- Catches leaks under a water manifold in a laboratory machine, so that they reach a leak sensor and not the electrics. Clean water, some salt solution.
- Datum: centre of the manifold's row of sockets, on the base plate; x right, y back.
- The manifold stands in the pan: x -32 to 27, y ±152. Its two M4 screws go down through the pan into the plate at (4, ±104). Round each screw its underside has a recess 10.2 mm wide and 6.5 mm deep.
- Fittings reach out to x -47 at the left and y -162 in front.
- A hose leaves to the left, its underside 9.5 mm above the plate.
- Leak sensor: 12 x 30 mm, centred at (-39, -52).
- Neighbours: beams at y -173 and 161 and at x -75; a basin at x 32; a foot's nut, 21 mm across corners, at (-65, -170).
- 60 a year.

A drip can come from the manifold or from its fittings, so the pan must reach past both: x -60 to 30.5 and y -170 to 158. One corner has a 25 mm radius, which clears the foot's nut by almost 4 mm.

The screws have to pass through the floor without making a leak of their own. Each goes through a 10 mm boss as high as the rim, which stands in the manifold's recess. The rim is 8 mm high, so the hose crosses it with 1.5 mm to spare. Round the manifold the pan holds about 60 ml.

At 60 a year I mill it from PVC sheet, which the salt does not attack, in one set-up with the sheet taped down. The walls are 2 mm, the floor 1.5 mm, and the inside corners take a 13 mm cutter.

The part in CadQuery (millimetres):

```python
"""Well pan. Catches what leaks from manifold and barbs; the screws pass through bosses as high as its rim."""

import cadquery as cq

CLEAR = {2.5: 2.9, 3: 3.4, 4: 4.5, 5: 5.5, 6: 6.6}
CORNER = 6.5  # inside radius of milled pockets
THIN = 1.52
MANIFOLD_SCREW = (4, 104)
PAN_H, PAN_WALL, PAN_X0, PAN_X1, PAN_Y0, PAN_Y1, PAN_BOSS, PAN_FOOT_R = 8, 2, -60, 30.5, -170, 158, 10, 25


def both(x, y):
    return [(x, -y), (x, y)]


MANIFOLD_SCREWS = both(*MANIFOLD_SCREW)


def rounds(spots, d):
    return cq.Workplane("XY").pushPoints(spots).circle(d / 2).extrude(2 * PAN_H)


def well_pan_outline(inset):
    """The wide corner clears a foot's nut."""
    return (
        cq.Workplane("XY", origin=((PAN_X0 + PAN_X1) / 2, (PAN_Y0 + PAN_Y1) / 2, 0))
        .rect(PAN_X1 - PAN_X0 - 2 * inset, PAN_Y1 - PAN_Y0 - 2 * inset)
        .extrude(PAN_H)
        .edges("|Z and (>X or >Y)")
        .fillet(CORNER + PAN_WALL - inset)
        .edges("|Z and <X and <Y")
        .fillet(PAN_FOOT_R - inset)
    )


pocket = well_pan_outline(PAN_WALL).translate((0, 0, THIN)).cut(rounds(MANIFOLD_SCREWS, PAN_BOSS))
pan = well_pan_outline(0).cut(rounds(MANIFOLD_SCREWS, CLEAR[4])).cut(pocket)

result = pan
```
